- Fixed bracket that carries a folding rotor arm out from a small quadcopter's right side.
- Datum, mm: the arm's upright pivot axis; x away from the fuselage, y toward the nose, z from the ground.
- Arm: eye 18.6 across, z 47.0 to 55.2, bore 6.55 at its narrow lower end. It swings 126°, from in line with the bracket to back along the fuselage, and needs a stop at both ends.
- Fuselage: posts with tops at z 51.4, at (−31.8, 11.4) for a screw from above and (−41.1, −6.9) for a screw from below into the roof's post at z 56.6. The second post has a socket in its top, 4.2 wide and 1.0 deep.
- A cover closes the underside. It holds a sprung plunger on the x axis, on the fuselage's side of the pivot, and has a 3.8 mm spigot under the pivot, top at z 50.5. Two screws from below hold it to the bracket, at (−21.5, 6.6) and (−28.2, −7.0), where it has sockets 3.8 wide with their floors at z 47.0. Its lug is screwed to the fuselage.
- Five arm wires pass inside to the fuselage.
- Load: 10 N upward, 52.4 mm outboard of the pivot.
- Rotor blades pass above z 66.
- 50,000 a year, used outdoors.

10 N at 52.4 mm is 0.52 N m at the pivot, and about 0.9 N m at the posts. I use an ABS box open below, 15.7 mm high, with 1.2 mm walls. It widens toward the fuselage, where the moment is greatest, and draws straight up and down.

The arm needs room to swing, so the side walls stop short round the tip and along the aft side. Their ends are the two stops. That leaves the roof and the cover to carry the load, as two cheeks. There the roof is 1.7 mm thick, with a 1.8 mm skirt where the walls were, and 3.0 mm beyond the pivot. Alone it would fail: where the walls end the moment is 0.58 N m, and its section of 11 mm³ would see 53 MPa, against about 40 for ABS. Tied at the pivot, 13 mm apart, the cheeks take that moment as a push and a pull of some 45 N. So the arm must not be loaded before the cover and the pivot's screw are in.

The pivot post is moulded with the roof, 6.3 mm across near its tip. Its draft follows the bore's, which keeps 0.3 mm of play over the height. A socket in its end takes the cover's spigot, so a screw can tie both cheeks together.

Two ears reach through the fuselage wall onto the posts. Inside, a rib holds the plunger down, and an open clip 2.9 mm wide pinches the wires.

The part in build123d (millimetres):

```python
"""Front link right."""

import functools
import math
from collections import namedtuple
from build123d import *

WALL = 1.2
RIB = 0.9  # at its tip
DRAFT, RIB_DRAFT = 1.0, 0.6
GAP, LEAD_IN = 0.1, 0.3
PILOT = 1.35
PILOT_DEPTH = 5.0
CLEAR = 1.9
BOSS = 3.8
SPIGOT = 1.0
SPLIT = 51.4
BACK = [
    (-64, 67.4, 14.5, 67.3, 17.0, 67.2, 27.9, 66.9, 28.3, 28.5),
    (-58, 67.9, 15.2, 67.8, 17.6, 67.5, 28.7, 67.1, 29.0, 29.2),
    (-51, 70.9, 16.1, 70.2, 18.3, 68.9, 29.6, 67.3, 29.9, 30.1),
    (-46, 72.3, 16.5, 71.4, 18.7, 69.7, 30.2, 67.4, 30.5, 30.7),
    (-35, 73.6, 16.9, 72.5, 19.1, 70.7, 31.5, 67.7, 31.9, 32.1),
    (-22, 74.0, 17.0, 72.9, 19.2, 71.1, 33.1, 68.0, 33.5, 33.7),
    (-16, 74.0, 17.0, 72.8, 19.2, 71.1, 33.6, 68.1, 34.2, 34.4),
    (-11, 73.9, 17.0, 72.7, 19.1, 71.1, 30.9, 68.4, 34.2, 35.0),
    (-6, 73.7, 17.0, 72.5, 18.9, 71.1, 26.7, 69.1, 31.0, 33.0),
    (-1, 73.5, 17.0, 72.4, 18.6, 71.1, 23.1, 69.6, 27.0, 29.0),
    (5, 73.3, 16.9, 72.2, 18.1, 71.2, 20.1, 70.0, 23.8, 25.2),
    (13, 72.9, 16.8, 71.9, 17.6, 71.2, 18.5, 69.9, 21.9, 22.6),
    (29, 71.9, 16.5, 70.9, 17.2, 70.2, 17.8, 69.1, 21.0, 21.2),
    (48, 70.3, 15.6, 69.4, 16.3, 68.7, 16.9, 67.7, 20.7, 20.9),
    (61, 68.9, 15.0, 68.1, 15.7, 67.4, 16.3, 66.5, 20.5, 20.7),
    (74, 67.0, 14.5, 66.2, 15.2, 65.5, 15.8, 64.7, 20.3, 20.5),
]
Station = namedtuple("Station", "x y folded skew spread hub lug_y lug_x ears screws")
Ear = namedtuple("Ear", "x y neck_y fixing")
FRONT = Station(x=58.5, y=-52.8, folded=93.0, skew=0.0, spread=3.0, hub=8.0, lug_y=-35.4, lug_x=24.8,
                ears=(Ear(25.6, -45.0, -44.5, "down"), Ear(27.8, -24.6, -25.8, "through")), screws=((21.5, 6.6), (28.2, -7.0)))
FOLD = 126.0
LINK_R, LINK_LOW, LINK_TOP, LINK_CHAMFER = 10.0, 43.0, 58.7, 1.3
FORK_TOP = 55.2
KNUCKLE_HOLE = 4.1
JOURNAL, JOURNAL_END = 6.4, 50.5  # greased
CHEEK_ROOF, CHEEK_SKIRT, CHEEK_REACH, CHEEK_TIP, CHEEK_RAMP = 1.7, 2.0, 19.0, 3.0, (-3.0, 0.0)  # the top cheek is thickest beyond the journal, at the gate
LINK_PLATE, LINK_SCREW_Z, STOP_RIB = 1.3, 47.0, -7.2
EAR_D = 4.3
EAR_NECK = 4.4
EAR_TOP = 56.6
PEG_D, PEG_H, PEG_EAR_LOW = 2.2, 2.0, 53.7  # for a pegged ear, which this link doesn't have
LINK_CLIP, CLIP_W, CLIP_L = (20.5, -4.5), 2.9, 3.0  # open clips that pinch an arm's wires
PLUNGER_FLANGE = (14.4, 15.6, 5.2)
SPRING_D = 4.2
SPRING_FITTED = 8.4
SPRING_Z, SPRING_SEAT = LINK_LOW + LINK_PLATE + SPRING_D / 2 + GAP / 2, PLUNGER_FLANGE[1] + SPRING_FITTED
ARM_LOW = 47.0
EYE_R = 9.3
STOP_Y = -5.5
WRIST_X = 7.3
WRIST_Y = 41.0
ON_BASE = (Align.CENTER, Align.CENTER, Align.MIN)


def lean(height, angle=DRAFT):
    return height * math.tan(math.radians(angle))


def polar(r, angle):
    return r * math.cos(math.radians(angle)), r * math.sin(math.radians(angle))


def outline(points):
    face = Face(Wire.make_polygon(points))
    return face if face.normal_at().Z > 0 else Face(Wire.make_polygon(points[::-1]))


def oblong(x0, x1, y0, y1, radius=0):
    face = outline([(x0, y0), (x1, y0), (x1, y1), (x0, y1)])
    return face.fillet_2d(radius, face.vertices()) if radius else face


def centred(w, h, radius=0, at=(0, 0)):
    return oblong(at[0] - w / 2, at[0] + w / 2, at[1] - h / 2, at[1] + h / 2, radius)


def slot(a, b, width):
    with BuildSketch() as shape:
        SlotCenterPoint(((a[0] + b[0]) / 2, (a[1] + b[1]) / 2), b, width)
    return shape.face()


def drafted(face, root, tip, mode=Mode.ADD, on=Plane.XY, draft=DRAFT):
    """A feature that has the face's size at its root and narrows toward its tip."""
    solid = Solid.extrude_taper(face, (0, 0, abs(tip - root)), draft) if draft else Solid.extrude(face, (0, 0, abs(tip - root)))
    add(on.offset(root) * (solid if tip > root else solid.mirror(Plane.XY)), mode=mode)


def straight(face, low, high, mode=Mode.ADD, on=Plane.XY):
    drafted(face, low, high, mode, on, 0)


def cones(spots, start, end, d_start, d_end, mode, on):
    with Locations(*(on.offset(min(start, end)).location * Pos(x, y) for x, y, *_ in spots)):
        Cone(*((d_start / 2, d_end / 2) if start < end else (d_end / 2, d_start / 2)), abs(end - start), align=ON_BASE, mode=mode)


def bosses(spots, root, tip, d, mode=Mode.ADD, on=Plane.XY):
    """Round bosses, d across at the tip, with draft toward the root."""
    cones(spots, root, tip, d + 2 * lean(abs(tip - root)), d, mode, on)


def holes(spots, low, high, d, mode=Mode.SUBTRACT, on=Plane.XY):
    with Locations(*(on.offset(min(low, high)).location * Pos(x, y) for x, y, *_ in spots)):
        Cylinder(d / 2, abs(high - low), align=ON_BASE, mode=mode)


def pilots(spots, mouth, end, d=PILOT, on=Plane.XY):
    """Deep holes with their core pins' draft, d across in the middle of a screw's thread."""
    wide = d + lean(PILOT_DEPTH, RIB_DRAFT)
    cones(spots, mouth, end, wide, wide - 2 * lean(abs(end - mouth), RIB_DRAFT), Mode.SUBTRACT, on)


def pegs(spots, root, tip, d, on=Plane.XY, draft=DRAFT):
    """Round pegs, d across behind the lead-in chamfer at their tip."""
    shoulder = tip - math.copysign(LEAD_IN, tip - root)
    for x, y, *_ in spots:
        turned([(0, root), (d / 2 + lean(abs(shoulder - root), draft), root), (d / 2, shoulder), (d / 2 - LEAD_IN, tip), (0, tip)], on=Plane(on.location * Pos(x, y)))


def rib(a, b, root, tip, width=RIB, mode=Mode.ADD, on=Plane.XY):
    """A rib from a to b that has its width at the tip."""
    drafted(slot(a, b, width + 2 * lean(abs(tip - root), RIB_DRAFT)), root, tip, mode, on, RIB_DRAFT)


def turned(profile, mode=Mode.ADD, on=Plane.XY):
    """A revolve of (radius, height) points about the plane's normal."""
    add(on * Solid.revolve(Plane.XZ * outline(profile), 360, Axis.Z), mode=mode)


def trim(point, normal, inset=0.0):
    """Cuts away what lies beyond a plane, moved inward by inset."""
    split(bisect_by=Plane(point, z_dir=normal).offset(-inset), keep=Keep.BOTTOM)


def row_at(rows, s):
    """The row at s, on curves through the given rows that never overshoot them."""
    k = max(0, min(sum(r[0] <= s for r in rows) - 1, len(rows) - 2))
    rate = lambda i: [(b - a) / (rows[i + 1][0] - rows[i][0]) for a, b in zip(rows[i], rows[i + 1])]
    slope = lambda i: [2 * p * q / (p + q) if p * q > 0 else 0 for p, q in zip(rate(max(i - 1, 0)), rate(min(i, len(rows) - 2)))]
    h = rows[k + 1][0] - rows[k][0]
    t = (s - rows[k][0]) / h
    return [(1 + 2 * t) * (1 - t) ** 2 * a + t * (1 - t) ** 2 * h * p + t * t * (3 - 2 * t) * b + t * t * (t - 1) * h * q for a, b, p, q in zip(rows[k], rows[k + 1], slope(k), slope(k + 1))]


def rim(y):
    return row_at(BACK, y)[9]


def link_angle(station):
    return station.folded - FOLD + 180 + station.skew


def from_fuselage(station):
    """Takes the fuselage's places to the link's."""
    return (Pos(station.x, station.y) * Rot(Z=link_angle(station))).inverse()


def link_plan(station, inset=0.0):
    r, edge = LINK_R - inset, 90 + station.spread
    (x, y), (run, rise) = polar(r, edge), polar(62, station.spread)
    with BuildSketch() as plan:
        with BuildLine():
            ThreePointArc((x, y), (-r, 0), (x, -y))
            Polyline((x, -y), (x + run, -y - rise), (x + run, y + rise), (x, y))
        make_face()
    return plan.face()


def wall_at(station, y):
    """x of the fuselage's side at a station's y."""
    return rim(y if station is FRONT else -y)


def trim_at_fuselage(station):
    """Ends a link along the fuselage's side."""
    (xa, ya), (xb, yb) = [(wall_at(station, y) + 1.5 * GAP, y) for y in (station.lug_y - 12, station.lug_y + 12)]
    wall = Plane((xa, ya, SPLIT), z_dir=Vector(ya - yb, xb - xa, 0).normalized() + Vector(0, 0, lean(1)))
    split(bisect_by=Plane(from_fuselage(station) * wall.location), keep=Keep.BOTTOM)


def fork_openings(station, less=0.0):
    """Where the link's side walls are left out: round the tip up to the open stop, and along one side up to the folded stop."""
    heading = FOLD - 180 - station.skew
    turn = lambda x, y: Vector(x, y).rotate(Axis.Z, heading - 90)
    a, b = turn(-EYE_R + GAP, 0), turn(-WRIST_X, WRIST_Y)
    outside = lambda p: -p.Y * math.cos(math.radians(station.spread)) - p.X * math.sin(math.radians(station.spread)) - LINK_R + lean(ARM_LOW - LINK_LOW)
    meets = a + (b - a) * (outside(a) / (outside(a) - outside(b)))
    grown = lean(ARM_LOW - LINK_LOW + 1) - less
    return Rot(Z=-station.skew) * oblong(-20, -STOP_Y + grown, -18, 18), oblong(-2, meets.X + grown, -19, -4)


def fork(station, mode):
    for opening in fork_openings(station):
        drafted(opening, LINK_LOW - 1, FORK_TOP, mode)


def ear_low(ear):
    return PEG_EAR_LOW if ear.fixing == "peg" else SPLIT


def ear_eye(station, ear, low, high, mode):
    """The eye on a neck that reaches through the top shell's wall."""
    y, grown, fuselage = ear.neck_y, lean(ear_low(ear) - low), Plane(from_fuselage(station))
    bosses([ear], low, high, EAR_D - 2 * lean(high - ear_low(ear)), mode, fuselage)
    drafted(oblong(ear.x - 1 - grown, wall_at(station, y) + 1.5, y - EAR_NECK / 2 - grown, y + EAR_NECK / 2 + grown), low, high, mode, fuselage)


def knuckle_hole(mode):
    bosses([(0, 0)], LINK_TOP + 1, JOURNAL_END + WALL, KNUCKLE_HOLE, mode)


def link_room(station, inset, mode):
    drafted(link_plan(station, inset - lean(1)), LINK_LOW - 1, LINK_TOP - inset, mode)


def detent_plane(station):
    """Its x runs along the plunger, in line with the open arm."""
    return Plane(Rot(Z=-station.skew))


@functools.cache
def link(station):
    fuselage, detent, stop = Plane(from_fuselage(station)), detent_plane(station), fork_openings(station)[1].bounding_box().max.X
    with BuildPart() as cheek:  # a thicker roof and skirt over the fork, which run out toward the fuselage
        straight(oblong(-15, CHEEK_REACH, -15, 15), FORK_TOP, LINK_TOP)
        drafted(link_plan(station, CHEEK_SKIRT), FORK_TOP, LINK_TOP - CHEEK_ROOF, Mode.SUBTRACT)
        (start, end), under = CHEEK_RAMP, LINK_TOP - CHEEK_TIP
        straight(outline([(-15, LINK_TOP), (-15, under), (start, under), (end, LINK_TOP - CHEEK_ROOF), (end, LINK_TOP)]), -15, 15, on=Plane(detent.location * Plane.XZ.location))
        trim((CHEEK_REACH, 0, LINK_TOP - WALL), (1, 0, -3))
    with BuildPart() as room:
        link_room(station, WALL, Mode.ADD)
        chamfer(room.edges().group_by(Axis.Z)[-1], LINK_CHAMFER / 2)
        add(cheek.part, mode=Mode.SUBTRACT)
        # An end wall for each ear, a rib behind the folded stop, and ribs that tie the screws' bosses to the side walls
        for ear in station.ears:
            drafted(centred(4.4, 12, at=(wall_at(station, ear.neck_y), ear.neck_y)), LINK_TOP, SPLIT, Mode.SUBTRACT, fuselage)
        drafted(oblong(stop - 1, stop + 1.6, -2 * LINK_R, STOP_RIB), LINK_TOP, LINK_LOW + LINK_PLATE + 0.3, Mode.SUBTRACT)
        for x, y in station.screws:
            for way in (-1, 1):
                rib((x, y), (x + way * 5, math.copysign(LINK_R + 2, y)), LINK_TOP, LINK_SCREW_Z + SPIGOT + GAP, mode=Mode.SUBTRACT)
        # A rib that holds the plunger and its spring down, and the wires' clip
        rib((PLUNGER_FLANGE[0], 1), (SPRING_SEAT - 3, 1), LINK_TOP, SPRING_Z + SPRING_D / 2 + 2 * GAP, mode=Mode.SUBTRACT, on=detent)
        for way in (-1, 1):
            x, y = LINK_CLIP[0], LINK_CLIP[1] + way * (CLIP_W + RIB) / 2
            rib((x - CLIP_L / 2, y), (x + CLIP_L / 2, y), LINK_TOP, FORK_TOP - 0.7, mode=Mode.SUBTRACT, on=detent)
    with BuildPart() as piece:
        drafted(link_plan(station), LINK_LOW, LINK_TOP)
        chamfer(piece.edges().group_by(Axis.Z)[-1], LINK_CHAMFER)
        add(room.part, mode=Mode.SUBTRACT)
        trim_at_fuselage(station)
        fork(station, Mode.SUBTRACT)
        # The journal, with a socket for the cover's spigot
        pegs([(0, 0)], LINK_TOP - WALL, JOURNAL_END - SPIGOT, JOURNAL - GAP)
        knuckle_hole(Mode.SUBTRACT)
        holes([(0, 0)], JOURNAL_END - SPIGOT, JOURNAL_END, BOSS + GAP)
        holes([(0, 0)], JOURNAL_END, FORK_TOP, CLEAR)
        pegs(station.screws, LINK_TOP - WALL, LINK_SCREW_Z, BOSS - GAP, draft=RIB_DRAFT)
        pilots(station.screws, LINK_SCREW_Z, LINK_TOP - WALL)
        for ear in station.ears:
            ear_eye(station, ear, ear_low(ear), EAR_TOP, Mode.ADD)
            if ear.fixing == "through":
                pegs([ear], SPLIT, SPLIT - SPIGOT, EAR_D - 2 * GAP, fuselage, 0)
            if ear.fixing == "peg":
                pegs([ear], EAR_TOP, EAR_TOP + PEG_H, PEG_D, fuselage, 0)
            else:
                pilots([ear], EAR_TOP, SPLIT - SPIGOT, CLEAR, fuselage)
    return piece.part


part = link(FRONT)
hand = -1

with BuildPart() as piece:
    add(part)
    if hand < 0:
        mirror(about=Plane.YZ, mode=Mode.REPLACE)

result = piece.part
```
